- Holds the user's hose holder, up to 5 kg, upright at the edge of a robot track's carriage.
- The carriage's top is a flat 20 mm steel plate whose edge is 418 from the centre line. Two M8 threads for this part lie 40 in from that edge, 88 apart along it.
- A robot's foot takes the plate up to 305 from the centre line.
- The holder has two M8 screws, 154 apart and 152 above the plate, and lies against an upright face parallel to the edge.
- Loads: starts and stops at 2 m/s², and a knock of 100 N at the holder.
- Nothing may stand out past the plate's long edge.
- 60 a year.

An angle with a wide head fits: a foot on the plate, one bend, and an upright face for the holder. It is 4 mm S235, laser-cut and powder coated.

The stem is 124 wide, enough for the foot screws 88 apart. Only the top 42 mm widen to 190, to take the holder's screws at 154, so the sheet isn't wide where nothing needs it. The upright is 168 high, which leaves 16 above the screw line. The head's corners are rounded to 10, because hoses and sleeves brush past.

The foot points inward and is 44 long, so the upright's outer face stays 12 mm inside the plate's edge and the foot stays well clear of the robot.

Those 12 mm are for the holder's fasteners. The holder lies on the inner face, and on the outer one an M8 nut of 6.8, a washer of 1.6 and up to 3 of thread take 11.4. With the upright only 3 mm inside the edge, the nut alone would stand 3.8 past it.

A knock of 100 N at 152 mm makes 15 N m. At the foot's screw holes, 106 mm of sheet remain, and the stress is about 54 MPa.

CAD program (CadQuery, mm):

```python
"""Upright bracket. x = 0 is the middle of the upright's sheet, 404 from the carriage's centre line, and x points outward; z = 0 is the top of the carriage's plate."""

import cadquery as cq

CLEAR = {3: 3.6, 4: 4.5, 5: 5.5, 6: 6.6, 8: 9, 10: 11, 12: 13.5, 16: 17.5}
BEND_R = {2: 2.5, 3: 3.5, 4: 5}  # inside radius for each sheet thickness
MAST_SCREW_X = 378
MAST_SCREW_PITCH = 88
MAST_FOOT = 362
MAST_X = 404  # leaves 12 to the plate's edge, for the nuts of the user's holder
MAST_T, MAST_W, MAST_H, MAST_HEAD_W, MAST_HEAD_H, MAST_HOLE_PITCH, MAST_HOLE_Z = 4, 124, 168, 190, 42, 154, 152

head = (
    cq.Workplane("XY")
    .box(MAST_T, MAST_HEAD_W, MAST_HEAD_H)
    .edges("|X")
    .fillet(10)
    .translate((0, 0, MAST_H - MAST_HEAD_H / 2))
)

mast = (
    cq.Workplane("XZ")
    .polyline([
        (MAST_FOOT - MAST_X, 0),
        (MAST_T / 2, 0),
        (MAST_T / 2, MAST_H),
        (-MAST_T / 2, MAST_H),
        (-MAST_T / 2, MAST_T),
        (MAST_FOOT - MAST_X, MAST_T),
    ])
    .close()
    .extrude(MAST_W / 2, both=True)
    .edges(cq.selectors.NearestToPointSelector((-MAST_T / 2, 0, MAST_T)))
    .fillet(BEND_R[MAST_T])
    .edges(cq.selectors.NearestToPointSelector((MAST_T / 2, 0, 0)))
    .fillet(BEND_R[MAST_T] + MAST_T)
    .union(head)
    .copyWorkplane(cq.Workplane("YZ", origin=(MAST_T / 2, 0, 0)))
    .pushPoints([(k * MAST_HOLE_PITCH / 2, MAST_HOLE_Z) for k in (-1, 1)])
    .hole(CLEAR[8], MAST_T)
    .copyWorkplane(cq.Workplane("XY", origin=(MAST_SCREW_X - MAST_X, 0, MAST_T)))
    .rarray(1, MAST_SCREW_PITCH, 1, 2)
    .hole(CLEAR[8], MAST_T)
)

result = mast
```
